The deck is the floor of a field robot's equipment bay. Datum: the robot's centre, x across, y to the rear.

- Rests on two 40 mm wide rails at x = ±200, slotted for M8 along their length.
- Carries two 11 kg batteries, 300 x 220 mm, centred at (±200, −215). Their straps reach the rails at y = −343 and −87.
- Carries a control box with M4 feet at (±273, 318 ± 80), and ten electrical units of 4.3 kg in all, laid out freely.
- Two cover ribs stand on it, with M8 at x = ±200 and M4 at x = ±440, at y = −410 and 133.
- Stays for the side panels meet its edges at x = ±480, y = −260 and 90, 14 mm below the top, with M4.
- An 80 mm motor rises through it at (0, −80). A camera hangs under it at (0, −320) on two M3 screws, 45 mm apart.
- 36 x 26 mm plates with M8 heads stand on the rails at (±200, −380).
- Cables go down through it: two of 7 mm at each of (±258, 452), to the wheels, and three of up to 5 mm at (110, −372), to the camera and a lidar.
- Room: x ±660, rear limit y = 478.
- Everything is serviced from above. Damp air. 20 a year.

The load is modest and mostly over the rails, but the edges overhang them by 260 mm and carry the side panels' stays. I use 2 mm 5052 sheet, laser-cut, with a 24 mm lip folded down along each side. The lips stiffen the overhang and give the stays an upright face.

The deck is 960 mm wide and 905 mm long. It ends 8 mm short of the rear limit. M8 clearance holes follow the rails. A 104 mm hole leaves 12 mm all round the motor, and two 40 x 30 mm windows let the deck lie flat over the plates on the rails.

A 2 mm sheet holds fewer than three turns of an M4 thread, so the 36 M4 points are 5.4 mm holes for pressed-in nuts. Four of them hold stops at the batteries' ends. Units can then be changed from above without a spanner below. Three 25 mm holes take grommets for cables that leave the bay.

The model, in OpenSCAD:

```openscad
// Deck. Its top lies on z = 0.

$fn = 96;
eps = 0.01;

WHEELBASE = 860;
SEAM_Y = -455;
COVER_SCREW_END = 15;
COVER_SCREW_PITCH = 181;
COVER_SCREWS = [for (k = [0:5]) COVER_SCREW_END + k * COVER_SCREW_PITCH];
RIBS = [COVER_SCREWS[0], COVER_SCREWS[3]];
RIB_FLANGE = 30;
STIFFENER_AT = [-85, 735];
STAY_PITCH = 350;
STAY_SCREW = 14;
RAIL_X = 200;
TRACK_BAR_Y = 50;
DECK_T = 2;
DECK_W = 960;
DECK_FRONT = -435;
DECK_REAR = 470;
DECK_LIP = 24;
DECK_RIB_X = 440;
PRESSURE_PLATE = [36, 26];  // spreads a through screw's pull across the profile's slot
J1_Y = -80;
CAMERA_HOLES = 45;
BATTERY = [300, 220, 138];
BATTERY_Y = -215;
STRAP_FOOT = 30;
UNITS = [  // place and size
    [[375, 5], [170, 130, 62]],     // Computer
    [[170, 0], [130, 70, 34]],      // Converter 12 V
    [[-390, -15], [130, 70, 34]],   // Converter 24 V
    [[410, 430], [90, 56, 28]],     // Router
    [[405, 186], [110, 64, 30]],    // Navigation unit
    [[410, 290], [90, 50, 30]],     // Radio stop
    [[-100, 50], [56, 46, 58]],     // Contactor
    [[-280, 40], [84, 34, 30]],     // Main fuse
    [[-385, 195], [130, 70, 40]],   // Brake chopper
    [[-400, 350], [70, 50, 24]],    // Charge diode
];
CASE_Y = 318;
CASE_FEET = [273, 80];
GROUND_CAMERA = [0, -320];
ARM_HOLE = 104;
GROMMETS = [[-258, 452], [258, 452], [110, -372]];
BATTERY_BUFFER = [15, 15, 4, 10];
DECK_GROMMET = [25, 31, 27, 19];
CLEARANCE_3 = 3.4;
CLEARANCE_8 = 9;
CLINCH_4 = [5.4, 7.9, 2];  // hole, body, height

function corners(x, y) = [for (i = [-1, 1], j = [-1, 1]) [i * x, j * y]];

// The two mounting holes of a boxed unit.
function ears(at, size) = [for (way = [-1, 1]) [at.x + way * (size.x / 2 + 6), at.y]];

function shifted(at, points) = [for (p = points) at + p];

STAY_Y = [for (way = [-1, 1]) STIFFENER_AT[0] + way * STAY_PITCH / 2];
AXLE_Y = WHEELBASE / 2;
POST_Y = [-AXLE_Y - TRACK_BAR_Y, -AXLE_Y + TRACK_BAR_Y];
RIB_FACES = [for (y = RIBS) SEAM_Y + y + COVER_SCREW_END];
STRAP_SCREW = BATTERY.y / 2 + STRAP_FOOT / 2 + 3;

RAIL_HOLES = concat(
    [for (y = RIB_FACES) y + RIB_FLANGE / 2],
    [BATTERY_Y - STRAP_SCREW, BATTERY_Y + STRAP_SCREW]
);
DECK_RIB_HOLES = [for (way = [-1, 1], y = RIB_FACES) [way * DECK_RIB_X, y + RIB_FLANGE / 2]];
BATTERY_STOPS = [for (s = [-1, 1], way = [-1, 1])
    [s * RAIL_X + way * (BATTERY.x + BATTERY_BUFFER[0]) / 2, BATTERY_Y]];
DECK_NUTS = concat(
    DECK_RIB_HOLES,
    BATTERY_STOPS,
    shifted([0, CASE_Y], corners(CASE_FEET.x, CASE_FEET.y)),
    [for (unit = UNITS, p = ears(unit[0], unit[1])) p]
);
CAMERA_SCREWS = [[-CAMERA_HOLES / 2, 0], [CAMERA_HOLES / 2, 0]];

// Outline of the folded section, moved inwards by inset.
module outline(inset) {
    radius = 2 * DECK_T;
    half = DECK_W / 2;
    hull() {
        for (s = [-1, 1])
            translate([s * (half - radius), -radius])
                circle(r = radius - inset);
        translate([-half + inset, -DECK_LIP - inset])
            square([2 * (half - inset), 1]);
    }
}

// Bent sheet with a lip down each side.
module sheet() {
    translate([0, DECK_REAR, 0])
        rotate([90, 0, 0])
            linear_extrude(DECK_REAR - DECK_FRONT)
                difference() {
                    outline(0);
                    outline(DECK_T);
                }
}

module drill(points, d, depth) {
    for (p = points)
        translate([p.x, p.y, -depth - eps])
            cylinder(d = d, h = depth + 2 * eps);
}

module plate_openings() {
    for (way = [-1, 1])
        translate([way * RAIL_X, POST_Y[1], -DECK_T - eps])
            linear_extrude(DECK_T + 2 * eps)
                offset(r = 3)
                    square([PRESSURE_PLATE.x + 4 - 6, PRESSURE_PLATE.y + 4 - 6], center = true);
}

module lip_holes() {
    for (s = [-1, 1], y = STAY_Y)
        translate([s * (DECK_W - DECK_T) / 2, y, -STAY_SCREW])
            rotate([0, 90, 0])
                cylinder(d = CLINCH_4[0], h = DECK_T + 2 * eps, center = true);
}

difference() {
    sheet();
    drill([[0, J1_Y]], ARM_HOLE, DECK_T);
    drill([for (way = [-1, 1], y = RAIL_HOLES) [way * RAIL_X, y]], CLEARANCE_8, DECK_T);
    plate_openings();
    drill(DECK_NUTS, CLINCH_4[0], DECK_T);
    lip_holes();
    drill(shifted(GROUND_CAMERA, CAMERA_SCREWS), CLEARANCE_3, DECK_T);
    drill(GROMMETS, DECK_GROMMET[0], DECK_T);
}
```
